Join a toothed belt to the slide it pulls, and let the same piece signal the home position.

The belt is GT2: 2 mm pitch, 6 mm wide, 1.38 mm thick with 0.75 mm teeth. Its smooth back lies on the slide's flat side face. Datum is the belt's middle on that face, x along the belt, y up. The face spans x ±16 and y -10.5 to 7.5, with M3 threads at (±9, -7). Peak pull is 26 N, reversing.

A fork light barrier stands at the -x end of travel. With the slide at its stop, the fork's tips are at x -18.5, its beam at x -22 and its bottom at x -27.5. The beam crosses at y -9.5. The 8 mm gap is centred 2.5 mm out from the face, and the fork's base is at y -12.5.

The belt's return run leaves 11 mm from the face, screw heads included. Yearly need: 500.

Pull on the belt should go through its teeth and not depend on squeezing rubber. The clamp is a 5 mm plate of 6061 aluminium, milled with eighteen grooves at 2 mm pitch. Sixteen of them hold against a pull either way, so at 26 N each tooth carries 1.6 N.

The belt's web is 0.63 mm thick and lies in a bed 0.65 mm deep. The grooves go 0.8 mm below the bed, for teeth of 0.75.

The row of grooves runs from x -18 to 16, out through both ends of the body. If it ended at x ±14, the next teeth, at x ±16, would lie half under the body, where the bed is 0.73 mm too shallow for them, and the clamp would crush the belt there. The groove at -18 clears a tooth of the fillet above the arm. So the clamp seats on the slide, metal to metal, and the screws can be tightened fully without crushing the belt.

The body covers the slide's face, 32 x 18 mm, with two 3.4 mm holes below the belt. From its lower edge an arm 7 mm high runs on to x -26. It passes the beam by 4 mm and stops 1.5 mm short of the fork's bottom. Being 5 mm thick and centred in the gap, it has 1.5 mm on each side. Black anodising keeps stray reflections low.

The model, in CadQuery:

```python
"""Belt clamp. Grips the belt's teeth; its vane breaks the home barrier's beam. x along the belt, z towards the slide."""

import cadquery as cq

RAILS = {  # miniature profile rails with long blocks
    12: dict(high=8, waist=10, pitch=25, top=13, gap=3, block_w=27, block_l=45.4, steel_l=32.4, holes=20, deep=3.5),
    15: dict(high=10, waist=12.6, pitch=40, top=16, gap=4, block_w=32, block_l=58.8, steel_l=43.4, holes=25, deep=4),
}
BELT_Z = 12.5
BELT_PITCH = 2
BELT_W = 6
SLIDE_T = 7
SLIDE_PAD = 16
SLIDE_FACE_X = -21.25  # the belt's back lies on it
SLIDE_LUG = -SLIDE_FACE_X - RAILS[12]["block_w"] / 2, 11  # thick and deep; it bears on the block's side and so squares the carriage to the rail
CLAMP_T, CLAMP_SCREWS, CLAMP_VANE = 5, ((-9, -7), (9, -7)), (10, 7)
CLAMP_BED, CLAMP_GROOVE, CLAMP_TEETH = 0.65, (1.4, 1.45), 18
CLEAR = {3: 3.4, 4: 4.5, 5: 5.5}


low, high = RAILS[12]["top"] - SLIDE_LUG[1] - BELT_Z, RAILS[12]["top"] + SLIDE_T - BELT_Z
tip, ledge = -SLIDE_PAD - CLAMP_VANE[0], low + CLAMP_VANE[1]

bed = (
    cq.Workplane("XY")
    .center((tip + SLIDE_PAD) / 2, 0)
    .rect(SLIDE_PAD - tip, BELT_W + 0.6)
    .extrude(-CLAMP_BED)
)
grooves = (  # out through both ends, and through the fillet
    cq.Workplane("XY", origin=(-BELT_PITCH / 2, 0, 0))
    .rarray(BELT_PITCH, 1, CLAMP_TEETH, 1)
    .slot2D(BELT_W + CLAMP_GROOVE[0], CLAMP_GROOVE[0], 90)
    .extrude(-CLAMP_GROOVE[1])
)

clamp = (
    cq.Workplane("XY")
    .polyline([(tip, low), (SLIDE_PAD, low), (SLIDE_PAD, high), (-SLIDE_PAD, high), (-SLIDE_PAD, ledge), (tip, ledge)])
    .close()
    .extrude(-CLAMP_T)
    .edges(cq.selectors.NearestToPointSelector((-SLIDE_PAD, ledge, -CLAMP_T / 2)))
    .fillet(3.2)
    .cut(bed)
    .cut(grooves)
)

result = clamp.cut(
    cq.Workplane("XY").pushPoints(CLAMP_SCREWS).circle(CLEAR[3] / 2).extrude(-CLAMP_T)
)
```
